The left inner wing of a tilt-rotor drone turns upright with its motor, and this is the front half of its shell, split through the spar's axis; 40 a year. From the point where spar and rotor axes cross, fixed walls stand 194 mm inboard and 180 outboard, a motor 66 mm across turns inside the shell's top, 80 mm up, and a motor pylon 40.4 mm thick offers its front face with two M3 screws, 6 mm to each side and 45 up. A 125 g motor controller, 88 x 34 x 14 mm, is screwed on at the split 52 and 148 inboard and 34 up, its three wires need tying 29 outboard of the rotor's axis, and the rear half is screwed on from behind; rotor thrust goes through the pylon, not the shell.

Since the thrust bypasses it, the shell carries only air loads and the controller. A wing section that merges into a round nacelle, with bosses inside, is awkward to form from sheet, so I sinter it in PA12 with a 1.2 mm wall.

It is 370 mm long, which leaves 2 mm to each fixed wall. The full section tapers from 51 mm thick inboard to 37 outboard. The nacelle's top is 70.4 mm across, so the motor turns inside with about 1 mm to spare.

A block 22 mm wide lies against the pylon and holds two M3 inserts. The screws come through the pylon from behind, so the outside stays smooth. Five bosses at the split take tapping screws from the rear half, and two more hold the controller's tabs. A small lug takes the cable tie, so the wires cannot chafe at the pylon. A 5 mm hole vents the inboard end.

The part in build123d (millimetres):

```python
"""Panel front left."""

import math
from functools import cache
from build123d import *

GLUE = 0.15  # bond line
PANEL = [(-192, 76, 236, 25.5), (178, 67, 220, 18.5)]
PANEL_WALL, PANEL_FOOT, PANEL_SLANT = 1.2, -66, 19
NACELLE = [(14, -22), (20.5, -2), (25, 16), (30.5, 38), (34.9, 60), (35.2, 70), (35.2, 80)]  # radius, height
PANEL_SCREWS = [(-150, 45), (-150, -38), (-45, -38), (150, -38), (166, 52)]  # in the back
PANEL_VENT = (-155, 10, 5)
PYLON_R = 20.2
SHELL_SCREWS = [(6, 45), (-6, 45)]  # through the pylon into the panel's front
ESC, ESC_AT = (88, 34, 14), (-100, 34)
TIE_Y = 29
TIE_LUG = (-4.5, -1, 30.2, 36)
X = Vector(1, 0, 0)
Y = Vector(0, 1, 0)
CUT = Mode.SUBTRACT
SIDES = (1, -1)


def box(x0, x1, y0, y1, z0, z1):
    (x0, x1), (y0, y1), (z0, z1) = sorted((x0, x1)), sorted((y0, y1)), sorted((z0, z1))
    return Solid.make_box(x1 - x0, y1 - y0, z1 - z0, Plane((x0, y0, z0)))


def rod(at, way, d, length):
    return Solid.make_cylinder(d / 2, length, Plane(at, z_dir=way))


def hole(at, way, d, depth):
    add(rod(at, way, d, depth), mode=CUT)


def ogive(points, inset=0):
    points = [(r - inset, 0, z) for r, z in points]
    ends = [points[-1], (0, 0, points[-1][2]), (0, 0, points[0][2]), points[0]]
    outline = Wire([Edge.make_spline(points), *(Edge.make_line(a, b) for a, b in zip(ends, ends[1:]))])
    return Solid.revolve(Face(outline), 360, Axis.Z)


def thickness(t):
    """A NACA four-figure section: the share of its greatest thickness at t of the chord."""
    return 2.969 * math.sqrt(t) - 1.26 * t - 3.516 * t ** 2 + 2.843 * t ** 3 - 1.036 * t ** 4


def flank(chord, high, inset=0, edge=0, least=0, count=12):
    """One side of an aerofoil as (along, across), from the nose to where it is only least thick."""
    def outer(u):
        return Vector(chord * u * u, high * thickness(u * u) + edge * u * u)

    def point(u):
        way = (outer(u + 1e-4) - outer(u)).normalized() if u else Y
        return outer(u) + Vector(way.Y, -way.X) * inset

    low, last = 0.55, 1
    for _ in range(30):
        low, last = ((low + last) / 2, last) if point((low + last) / 2).Y > least else (low, (low + last) / 2)
    return [(p.X, p.Y) for p in (point(last * k / count) for k in range(count + 1))]


def aerofoil(place, chord, up, down, inset=0, edge=0.4):
    """A closed section with a blunt trailing edge; place turns (along, across) into a point."""
    upper, lower = (flank(chord, high, inset, edge, 0.3, 10) for high in (up, down))
    points = [place(a, b) for a, b in upper[::-1]] + [place(a, -b) for a, b in lower[1:]]
    return Wire([Edge.make_spline(points, parameters=list(range(len(points)))), Edge.make_line(points[-1], points[0])])


@cache
def panel_body(inset=0):
    def section(y, nose, chord, half):
        return aerofoil(lambda a, b: (b, y + math.copysign(bool(inset), y), nose - a), chord, half, half, inset)
    below = Pos(0, 0, PANEL_FOOT + inset) * Rot(0, -PANEL_SLANT, 0) * box(-200, 200, -250, 250, -200, 0)
    nacelle = [*NACELLE[:-1], (NACELLE[-1][0], NACELLE[-1][1] + bool(inset))]
    return (Solid.make_loft([section(*end) for end in PANEL], True) - below) + Rot(0, 0, 80) * ogive(nacelle, inset)


def panel_half(side):
    with BuildPart() as half:
        add((panel_body() - panel_body(PANEL_WALL)) & box(0, side * 50, -250, 250, -100, 100))
        bosses = [rod((0, y, z), X * side, 8.5, 40) for y, z in PANEL_SCREWS]
        if side < 0:
            bosses += [rod((0, ESC_AT[0] + s * (ESC[0] / 2 + 4), ESC_AT[1]), -X, 7, 40) for s in SIDES]
            bosses += [box(-PYLON_R, -40, -SHELL_SCREWS[0][0] - 5, SHELL_SCREWS[0][0] + 5, 4, SHELL_SCREWS[0][1] + 5)]  # is screwed to the pylon
            x0, x1, z0, z1 = TIE_LUG
            bosses += [box(-40, x1, TIE_Y - 7, TIE_Y - 3.5, z0, z1), box(x0, x1, TIE_Y - 4, TIE_Y + 3.5, z0, z1), box(x0, x1, TIE_Y + 1.8, TIE_Y + 3.5, z0, z1 + 2)]
        else:
            bosses += [box(PYLON_R + GLUE, 40, -8, 8, 4, 30)]  # lies on the pylon
        add([boss & panel_body(PANEL_WALL / 2) for boss in bosses])
        for y, z in PANEL_SCREWS:
            hole((0, y, z), X * side, 3.2 if side > 0 else 2.3, 11)
            if side > 0:
                hole((3, y, z), X, 6.2, 40)
        if side < 0:
            for s in SIDES:
                hole((0, ESC_AT[0] + s * (ESC[0] / 2 + 4), ESC_AT[1]), -X, 2.3, 9)
            for y, z in SHELL_SCREWS:
                hole((-PYLON_R, y, z), -X, 4, 7)
            hole((-15, *PANEL_VENT[:2]), -X, PANEL_VENT[2], 20)
        else:
            with BuildSketch(Plane.YZ.offset(8)):  # lets the rotor's wash reach the controller's heat plate
                with Locations(ESC_AT):
                    with GridLocations(11, 0, 6, 1):
                        SlotOverall(ESC[1] - 4, 6, rotation=90)
            extrude(amount=30, mode=CUT)
    return half.part


@cache
def make_panel_front_right():
    return panel_half(-1)


shape = make_panel_front_right()
plane = Plane.XZ

with BuildPart() as other:
    add(mirror(shape, plane, mode=Mode.PRIVATE))

result = other.part
```
